Design the knob that a child slides to choose off, draw or play on a toy robot.

It moves a bought slide switch, whose front face is the datum; z points outward. The switch's own knob is 4 x 4 mm, stands 3.4 mm high and travels 10 mm in two detent steps, at about 3 N. A bracket lies flush round the switch.

The robot's shell has a flat inner face at z = 1.9 and its outer skin at about z = 10, with a 0.6 mm rim round the slot. At the inner face the slot is 19.6 mm long and 9.6 wide with round ends, centred on the travel; it flares to about 24 x 14 mm at the skin.

Requirements: a small finger can push it, it cannot be pulled out, and no gap opens into the robot at either end of the travel. Quantity: 60,000 a year.

Two jobs fix the shape: cover the slot, and carry the finger's push 10 mm inward to the switch.

A plate 1.3 mm thick slides between bracket and shell, with about 0.5 mm of play. At either end of the travel the slot reaches 5 + 9.8 = 14.8 mm from the lever's centre. The plate is 31 mm long and reaches 15.5, so the slot stays covered. At 10.6 mm it is also wider than the slot, and cannot be pulled through.

The round knob tapers from 9.2 mm at the plate to 8.9 and stands about 3 mm beyond the skin. Its rim is rounded to 1.2 mm.

A square seat of 4.15 mm, with a lead-in, takes the switch's knob with 0.15 mm of play. Above it the knob is cored out to within 2 mm of its end, so that the thick post sinks less. ABS, moulded: the knob stands in one half, and the other carries the core pin.

The part in CadQuery (millimetres):

```python
"""Lever. Its knob points along +z, and it slides along x. z = 0 is the plate's underside, 0.15 mm outward from the switch's front face."""

import math
import cadquery as cq

LINE_WIDTH = 0.6
LEVER_X = -41.2
KNOB_D = 9.2
KNOB_RING = 4.6
KNOB_X = -53
LEVER_PLATE = (31, 10.6, 1.3)
SWITCH_KNOB = 4
RUNNING = 0.2


def post(tip, way, d, length, draft=0.7):
    """A round boss or hole that is d across at its tip and widens by its draft over its length."""
    return cq.Solid.makeCone(d / 2, d / 2 + length * math.tan(math.radians(draft)), length, cq.Vector(*tip), cq.Vector(*way))


DOWN = (0, 0, -1)

height, thick = LEVER_X - KNOB_X, LEVER_PLATE[2]
part = (
    cq.Workplane("XY")
    .slot2D(*LEVER_PLATE[:2])
    .extrude(thick)
    .union(cq.Workplane(obj=post((0, 0, thick + height), DOWN, KNOB_D - 0.3, height + 0.1)))
    .faces(">Z")
    .edges()
    .fillet(1.2)
)
ring = cq.Solid.makeTorus(KNOB_RING / 2, LINE_WIDTH / 2, cq.Vector(0, 0, thick + height), cq.Vector(0, 0, 1))
part = part.cut(cq.Workplane(obj=ring))

# a square seat that takes the switch's knob along, and a core above it
seat = SWITCH_KNOB + RUNNING * 0.75
pocket = (
    cq.Workplane("XY")
    .rect(seat + 0.6, seat + 0.6)
    .workplane(offset=0.6)
    .rect(seat, seat)
    .workplane(offset=3.55 - 0.6)
    .rect(seat, seat)
    .loft(ruled=True)
)
core = cq.Workplane(obj=post((0, 0, thick + height - 2), DOWN, 3.4, height - 3, 1))

result = part.cut(pocket).cut(core)
```
